- One of four guides that keep a robot's lift table upright on fixed Ø20 posts, over 60 mm of travel.
- Datum: the underside of the table's steel frame, on the post's axis.
- The frame has a Ø27 hole for the post, and four 6.2 mm holes on Ø45.
- A bronze bush, 20 × 26 × 30, is pressed in from above. It must sit as low as possible, so that the posts can stay short under the load deck.
- The lower end meets a rubber stop on the post 74.8 mm below the frame.
- Side load at the bush: up to 530 N, from braking and turning.
- Bush and mounting face must be square.
- 1,200 a year.

The bush belongs at the bottom, so the housing is a tube that hangs 74.8 mm below the frame from a flange. With the guide this low, the post needs little length above the frame when the table is down.

It is turned from 6061-T6. Flange face and bush seat are cut in one chucking, which makes them square. The bush rests on a 2 mm lip at the lower end. Above it the bore opens to Ø27, so the bush slides in freely until it meets its seat, and the post touches nothing else.

The tube is Ø34 outside. Under the flange, 530 N at 50 mm gives 26 N m, about 11 MPa. The Ø56 × 8 flange has four M5 threads, with screws from above. They have 1.2 mm of play in the frame's holes, so each housing can line itself up on its post before it is tightened.

The model, in CadQuery:

```python
"""Guide housing. z = 0 is its lower end; the frame's underside, the brief's datum, is at z = GUIDE_L, 74.8 mm up."""

import math
import cadquery as cq

PLATE_TOP, PLATE_T = 218, 6.35


def polar(radius, degrees):
    return radius * math.cos(math.radians(degrees)), radius * math.sin(math.radians(degrees))


def bolt_circle(diameter, count, start=0):
    return [polar(diameter / 2, start + 360 * k / count) for k in range(count)]


RING_T = 15.2
SEAT_DEPTH = 0.9
SLEW_H = 20
RING_Z = PLATE_TOP - PLATE_T - RING_T
FRAME_T = 9.53
SLEW_Z = RING_Z - SLEW_H
FRAME_TOP = SLEW_Z + SEAT_DEPTH
FRAME_Z = FRAME_TOP - FRAME_T
GUIDE_FOOT = 93
GUIDE_LIP = 2
GUIDE_BUSH_D = 26
GUIDE_BUSH_L = 30
GUIDE_SCREWS = bolt_circle(45, 4, 45)
GUIDE_L = FRAME_Z - GUIDE_FOOT
GUIDE_OUTSIDE = [(34, GUIDE_L - 8), (56, GUIDE_L)]
GUIDE_INSIDE = [(14, GUIDE_L), (13.5, GUIDE_L - 0.5), (13.5, GUIDE_LIP + GUIDE_BUSH_L + 2), (GUIDE_BUSH_D / 2, GUIDE_LIP + GUIDE_BUSH_L),
                (GUIDE_BUSH_D / 2, GUIDE_LIP), (11, GUIDE_LIP), (11, 0)]


def half_section(points):
    """Half the section of a turned piece, from points (radius, z)."""
    return cq.Workplane("XZ").polyline(points).close()


def stepped(steps, start=0.0, lead=0.5):
    """Outline points of a stepped shaft from (diameter, z where it ends); each outer corner has a lead-in."""
    points = []
    for k, (diameter, end) in enumerate(steps):
        r, before, after = diameter / 2, steps[k - 1][0] if k else 0, steps[k + 1][0] if k + 1 < len(steps) else 0
        points += [(r - lead, start), (r, start + lead)] if diameter > before else [(r, start)]
        points += [(r, end - lead), (r - lead, end)] if diameter > after else [(r, end)]
        start = end
    return points


part = half_section(stepped(GUIDE_OUTSIDE) + GUIDE_INSIDE).revolve(360, (0, 0, 0), (0, 1, 0))
screw_holes = cq.Workplane("XY").pushPoints(GUIDE_SCREWS).circle(2.5).extrude(GUIDE_L + 1)

result = part.cut(screw_holes)
```
